Design the swinging gearbox body that carries a floor robot's left drive wheel. Positions run from the pivot axis toward the wheel; depths are from a plane P, 131 mm left of the robot's middle.

- Gears on 2 x 16 mm pins at 10.5, 24.5 and 41.3 mm, and an axle at 60.2 mm, fill the room 2.2 to 13 mm outside P; only the hub of the axle's gear, 10 mm across, reaches down to 0.2 mm. A screwed cover closes it at 13.3 mm and carries the outer pivot.
- Axle bush: 6 x 9 x 5 mm, inside P.
- Motor on the pivot axis, inside P: 24.4 mm across with a 0.8 mm chamfer round its face, 6.2 mm pilot, two M3 threads 17 mm apart, shaft 9.5 mm long. Its pinion ends 7.3 mm outside P.
- Inner pivot: a 29.5 mm bearing in two halves, 14.9 to 17 mm inside P.
- The wheel, 70 mm across, runs 4 to 22 mm inside P. Its outer face is hollow round the bush, 57 mm across and 3 mm deep, with a hub that ends 5.2 mm inside P.
- A spring hook pulls with 16 N toward the wheel, 26.5 mm above the pivot, 5.5 mm from it on the side away from the wheel, and 4.5 mm outside P.
- After 29 degrees of drop, the arm presses a switch 9.5 mm inside P. Its plunger's tip is 8.8 mm from the pivot toward the wheel and 26.2 mm above it, and faces away from the wheel.
- The housing stops the arm both ways: raised, by a rib 18.8 mm above the axle, 0.5 to 3 mm outside P; dropped by 29 degrees, by the end of a slot, 10.9 mm from the pivot toward the wheel and 21.5 mm above it.
- Wheel torque: 0.5 N m peak. 60,000 a year.

The body holds gear centres, a motor and a steady spring load, so it needs stiffness and little creep: moulded PC-ABS.

A tub with 1.8 mm walls follows the gears, 15.5 mm in radius at the motor and 18.8 mm at the axle. Its floor is 2 mm thick. With the motor screwed against it, the shaft ends at 7.5 mm and fills the whole pinion, and the floor clears the wheel by 2 mm.

A collar round the motor is also the inner pivot. It is 29.2 mm across, so it turns freely in the 29.5 mm bearing, and the motor's leads stay near the axis.

The spring pulls on a barbed peg on a ribbed lug. At the lug's foot, 16 N x 11 mm on a section 11 mm deep and 2 mm thick gives about 4 MPa in bending, low enough for a load that never rests. The hook stands 5.5 mm off the lug's plane, and the rib stiffens the lug against that twist. A second peg on the same lug reaches to 12 mm inside P and presses the switch at full drop. There the lug's sloping edge meets the end of the housing's slot; the tub's wall above the axle meets the upper stop.

CAD program (build123d, mm):

```python
"""Left wheel arm."""

import math
from build123d import *

SIDES = (1, -1)  # above and below the line of the gears
DRAFT = 0.6
INSIDE_R = 1
PILOT = 2.3
SMALL_PILOT = 1.75
CLEAR = 3.2
SMALL_BOSS_D = 4.8
MESHES = [(0.5, 13, 29), (0.5, 16, 40), (0.6, 14, 42), (0.7, 13, 41)]
SHAFTS = [sum(m * (a + b) / 2 for m, a, b in MESHES[:k]) for k in range(5)]  # motor, three pins, axle
REACH = SHAFTS[4]
LOW = (2.2, 6.2)
CASE_T = 2
CASE_H = 13.3
CASE_R = (15.5, 18.8)
ARM_SCREWS = [(u, s * v) for s in SIDES for u, v in ((-8.4, 8.7), (50.5, 15.1))]
PIN_D = 2
PIN_Z = -0.6
BUSH = (6, 9, 5)
BUSH_BOSS_D = 13
MOTOR_BOSS_D = 6.2
MOTOR_SCREW_V = 8.5
ARM_X = 131
COLLAR_D = 29.2
COLLAR_BORE_R = 12.3
LUG = (-5.5, 26.5)
LUG_D = 4
LUG_FOOT = (-9, 3, 14)
LUG_RIB = 3.5
SADDLE_X = (114, 116.1)
ARM_SPRING_X = 135.5
LUG_BARB_Z = ARM_SPRING_X + 1.5 - ARM_X
DROP_SWITCH = (121.5, -37.9, 58.3)


def tan(angle):
    return math.tan(math.radians(angle))


def polar(r, angle, at=(0, 0)):
    return at[0] + r * math.cos(math.radians(angle)), at[1] + r * math.sin(math.radians(angle))


def rise(sketch, z0, z1, draft=DRAFT):
    """A flat sketch extruded from z0 up or down to z1, narrowing by its draft."""
    solid = Solid.extrude(sketch.face().moved(Pos(0, 0, z0)), (0, 0, z1 - z0))
    walls = [f for f in solid.faces() if abs(f.normal_at().Z) < 0.01]
    return solid.draft(walls, Plane((0, 0, z0), z_dir=(0, 0, z1 - z0)), draft) if draft else solid


def polygon(points, r=0):
    with BuildSketch() as sketch:
        Polygon(*points, align=None)
        if r:
            fillet(sketch.vertices(), r)
    return sketch.sketch


def slab(x0, x1, y0, y1, z0, z1, draft=DRAFT, r=0):
    """A rib, pad or pocket that starts on z0."""
    (x0, x1), (y0, y1) = sorted((x0, x1)), sorted((y0, y1))
    return rise(polygon([(x0, y0), (x1, y0), (x1, y1), (x0, y1)], r), z0, z1, draft)


def rod(x, y, d, z0, z1):
    return Solid.make_cylinder(d / 2, abs(z1 - z0), Plane((x, y, min(z0, z1))))


def peg(x, y, d, z0, z1, draft=DRAFT):
    """A drafted boss or core pin that starts on z0 and is d across at z1."""
    return Solid.make_cone(d / 2 + abs(z1 - z0) * tan(draft), d / 2, abs(z1 - z0), Plane((x, y, z0), z_dir=(0, 0, z1 - z0)))


def turned(points):
    """A profile of (r, z) revolved about Z."""
    return Solid.revolve(polygon(points).face().moved(Rot(90, 0, 0)), 360, Axis.Z)


def hull(a, ra, b, rb):
    """Two circles on the x axis, and their common tangents."""
    angle = 90 + math.degrees(math.asin((rb - ra) / (b - a)))
    with BuildSketch() as sketch:
        with BuildLine():
            first = ThreePointArc(polar(ra, angle, (a, 0)), (a - ra, 0), polar(ra, -angle, (a, 0)))
            second = ThreePointArc(polar(rb, -angle, (b, 0)), (b + rb, 0), polar(rb, angle, (b, 0)))
            Line(first @ 1, second @ 0)
            Line(second @ 1, first @ 0)
        make_face()
    return sketch.sketch


def cut(tools):
    add(tools, mode=Mode.SUBTRACT)


def sharp_corners(part):
    """Each edge at which two faces meet at 45 degrees or more, and whether it is hollow."""
    sides = {}
    for face in part.faces():
        for edge in face.edges():
            sides.setdefault(edge, []).append((edge, face.normal_at(edge @ 0.5)))
    turns = [(pair[0][0], pair[0][1].cross(pair[-1][1]).dot(pair[0][0] % 0.5)) for pair in sides.values()]
    return [(edge, turn < 0) for edge, turn in turns if abs(turn) > 0.7]


def inside_corners(part):
    return ShapeList(edge for edge, hollow in sharp_corners(part) if hollow)


def blunted(solid, z, r):
    """The solid with its edges at that height rounded."""
    return solid.solid().fillet(r, [edge for edge in solid.edges() if all(abs((edge @ t).Z - z) < 0.001 for t in (0, 0.4, 1))])


def pilots(places, top, depth, d=PILOT):
    """Pilot holes for thread-forming screws, each with a lead-in; a negative depth goes upward."""
    way = math.copysign(1, depth)
    hole = turned([(0, way), (d / 2 + 0.4, way), (d / 2 + 0.4, 0), (d / 2 + 0.03, -0.5 * way), (d / 2 + 0.03 - abs(depth) * tan(0.52), -depth), (0, -depth)])
    cut([hole.moved(Pos(x, y, top)) for x, y in places])


def press_seat(x, d, z0, z1, draft=0):
    """A press seat on the x axis that is entered at z0, through a lead-in, and is d across at z1."""
    way, grip = math.copysign(1, z1 - z0), 3.8
    return turned([(0, z0), (d / 2 + 0.3, z0), (d / 2 + grip * tan(draft), z1 - grip * way), (d / 2, z1), (0, z1)]).moved(Pos(x, 0))


def gear_case(start, screws, pins):
    """The tub of a gearbox, with its pin seats, bush seat and screw bosses."""
    with BuildPart() as case:
        add(rise(hull(start, CASE_R[0], REACH, CASE_R[1]), -CASE_T, CASE_H))
        cut(blunted(rise(hull(start, CASE_R[0] - 1.8, REACH, CASE_R[1] - 1.8), CASE_H, 0), 0, INSIDE_R))
        add([peg(u, v, SMALL_BOSS_D, -1, CASE_H) for u, v in screws])
        add([rod(u, 0, 5, -1, LOW[0] - 0.2) for u in pins] + [peg(REACH, 0, BUSH_BOSS_D - 0.1, -1, -BUSH[2])])
        pilots(screws, CASE_H, CASE_H - 0.5, SMALL_PILOT)
        cut([rod(u, 0, PIN_D + 0.03, PIN_Z, CASE_H) for u in pins] + [press_seat(REACH, BUSH[1] - 0.1, -BUSH[2], 0, DRAFT)])
    return case.part


def lug_edge():
    """The spring lug's edge on the wheel's side, from its foot to its head."""
    return (LUG_FOOT[1], LUG_FOOT[2]), (LUG[0] + 3.3, LUG[1] + 1.1)


def lug_barb(side, z0, z1, draft=0):
    """The barb that keeps the spring's hook on its peg."""
    u, v = LUG
    return slab(u - LUG_D / 2 - 1.2, u, side * v - 0.6, side * v + 0.6, z0, z1, draft)


side = 1

(u, v), half = LUG, LUG_D / 2
lug = [(LUG_FOOT[0], 12), (LUG_FOOT[1], 12), *lug_edge(), (u + 1.5, v + 3.5), (u - half, v + 3.5), (u - half, v - 3.5)]
journal = [x - ARM_X for x in (SADDLE_X[0] - 0.5, SADDLE_X[1] + 0.3)]
r = COLLAR_D / 2
with BuildPart() as arm:
    add(gear_case(0, ARM_SCREWS, SHAFTS[1:4]))
    add(turned([(COLLAR_BORE_R, -CASE_T), (COLLAR_BORE_R + 0.16, journal[0]), (r - 0.3, journal[0]), (r - 0.03, journal[0] + 0.3), (r, journal[1]), (r + 0.7, journal[1]), (r + 0.83, -CASE_T)]))
    fillet(inside_corners(arm.part).filter_by(GeomType.CIRCLE).filter_by(lambda edge: abs(edge.radius - COLLAR_BORE_R) < 0.01), 0.8)  # clear of the motor's chamfer
    # The lug, its rib, a peg for the drop switch, and one with a barb for the spring's hook
    add([rise(polygon([(a, side * b) for a, b in lug]), -CASE_T, 0, 0), slab(u - half + 0.2, u + half - 0.2, side * 13.4, side * v, -1, LUG_RIB)])
    add([peg(u, side * v, LUG_D - 0.25, -1, DROP_SWITCH[0] - 2.5 - ARM_X), peg(u, side * v, LUG_D - 0.2, -1, LUG_BARB_Z + 1.5)])
    add(lug_barb(side, LUG_BARB_Z, LUG_BARB_Z + 1.2))
    cut([rod(0, 0, MOTOR_BOSS_D + 0.1, -3, 1)] + [rod(0, s * MOTOR_SCREW_V, CLEAR, -3, 1) for s in SIDES])

result = arm.part
```
